For the release coil of a motor's 24 V brake we need the piece that carries the winding: 870 turns of wire, 0.267 mm over its enamel. It goes over a steel pole 34 mm across and into a steel cup with a 45 mm bore. Measured from the pole's face, it has the space from 4 to 21 mm, between a steel lip of 40 mm bore and a flat steel flange. The coil's two leads go out through a hole in the cup's wall, 17 mm from the pole's face; a groove 1.5 mm deep runs to it from the cup's mouth, and the leads lie in it while the coil goes in. The coil gets as hot as 130 C and is potted in resin after fitting. Every bit of room counts, since the coil's strength is limited by the copper that fits. 5,000 a year.

The spool insulates the wire from the steel inside it and at both ends while taking as little room as it can. Glass-filled, flame-retardant polyamide stays stiff in thin walls at 130 C, and moulding gives the shape in one shot.

It is 16.8 mm long in a 17 mm space, with a 34.2 mm bore and 44.8 mm rims, so there is 0.1 mm of play to pole and cup. Tube and flanges are about 1 mm thick. That leaves a winding space 14.8 mm long and 4.3 mm deep. Sixteen nested layers of 54 or 55 turns take 14.7 x 3.74 mm, so the last layer stays 0.6 mm below the rims.

The flanges' inner faces lean by 1.5 degrees, so the two mould halves can draw out sideways. The bore widens by 0.5 degrees toward the front for its core pin. Radii of 0.3 mm at the roots keep the thin flanges from cracking.

The model, in FreeCAD:

```python
"""Bobbin. z = 0 is its front end, 4.2 mm behind the pole's face; z runs on toward the steel flange."""

import math
import FreeCAD as App
import Part
from FreeCAD import Vector

BREAK = 0.3  # radius at the flanges' roots
LINER_DRAFT = 0.5
CUP_D = 45  # bore of the steel cup
POLE_D = 34
BOBBIN_L = 16.8
BOBBIN_WALL = 1
BOBBIN_PLAY = 0.2


def slope(length, angle):
    return length * math.tan(math.radians(angle))


def section(points):
    """Half the section of a round feature, to be revolved about z."""
    corners = [Vector(r, 0, z) for r, z in points]
    return Part.Face(Part.makePolygon(corners + corners[:1]))


def circles_at(piece, z):
    """The piece's circular edges about its axis at that height."""
    return [e for e in piece.Edges
            if isinstance(e.Curve, Part.Circle) and e.isClosed()
            and (e.Curve.Center - Vector(0, 0, z)).Length < 0.01]


BOBBIN_BORE_R = (POLE_D + BOBBIN_PLAY) / 2
BOBBIN_CORE_R = BOBBIN_BORE_R + BOBBIN_WALL
BOBBIN_RIM_R = (CUP_D - BOBBIN_PLAY) / 2
BOBBIN_LEAN = slope(BOBBIN_RIM_R - BOBBIN_CORE_R, 1.5)

bobbin = section([
    (BOBBIN_BORE_R + slope(BOBBIN_L, LINER_DRAFT), 0),
    (BOBBIN_RIM_R, 0),
    (BOBBIN_RIM_R, BOBBIN_WALL - BOBBIN_LEAN),
    (BOBBIN_CORE_R, BOBBIN_WALL),
    (BOBBIN_CORE_R, BOBBIN_L - BOBBIN_WALL),
    (BOBBIN_RIM_R, BOBBIN_L - BOBBIN_WALL + BOBBIN_LEAN),
    (BOBBIN_RIM_R, BOBBIN_L),
    (BOBBIN_BORE_R, BOBBIN_L),
]).revolve(Vector(0, 0, 0), Vector(0, 0, 1), 360)
bobbin = bobbin.makeFillet(BREAK, circles_at(bobbin, BOBBIN_WALL) + circles_at(bobbin, BOBBIN_L - BOBBIN_WALL))

result = bobbin
Part.show(result)
```
